A rubber track's front idler turns on this axle, which itself stands still in a sliding fork.
- Two sealed spherical roller bearings, 30 bore and 25 wide, centred 48.5 mm either side of the middle.
- Two fork arms, 15 thick with 30.3 holes, centred 71.5 mm either side of the middle. An M8 set screw in each arm presses on the axle from the front.
- The frame's side plates stand 160 apart, inside faces, along the fork's whole 70 mm of travel.
- The idler is pushed back with up to 60 kN when a stone runs into the belt.
- Mud and water; must come apart in the field.
- 50 a year.

Each arm takes 30 kN, 23 mm from the nearer bearing's centre. That bends the axle with 690 Nm, or about 260 MPa on a 30 mm section. Plain C45 carries that, so no dearer alloy is needed.

The load always comes from the same side of a standing axle, so the inner rings need no press fit. I turn it to 29.98, and the bearings slide on by hand. With no shoulder or groove, it can be pushed in from either side and has no notch where the bending is highest.

Its length is 158 mm. That leaves 1 mm to each frame plate, so even with both set screws loose it can't work out of the fork. The ends have 1 mm chamfers to enter the bearings.

The model, in CadQuery:

```python
"""Idler axle."""

import cadquery as cq

AXLE_D = 30
FRAME_GAP = 160

AXLE_PLAY = 0.02

r, end = (AXLE_D - AXLE_PLAY) / 2, FRAME_GAP / 2 - 1

result = (
    cq.Workplane("XY")
    .circle(r)
    .extrude(end, both=True)
    .faces("|Z")
    .edges()
    .chamfer(1)
)
```
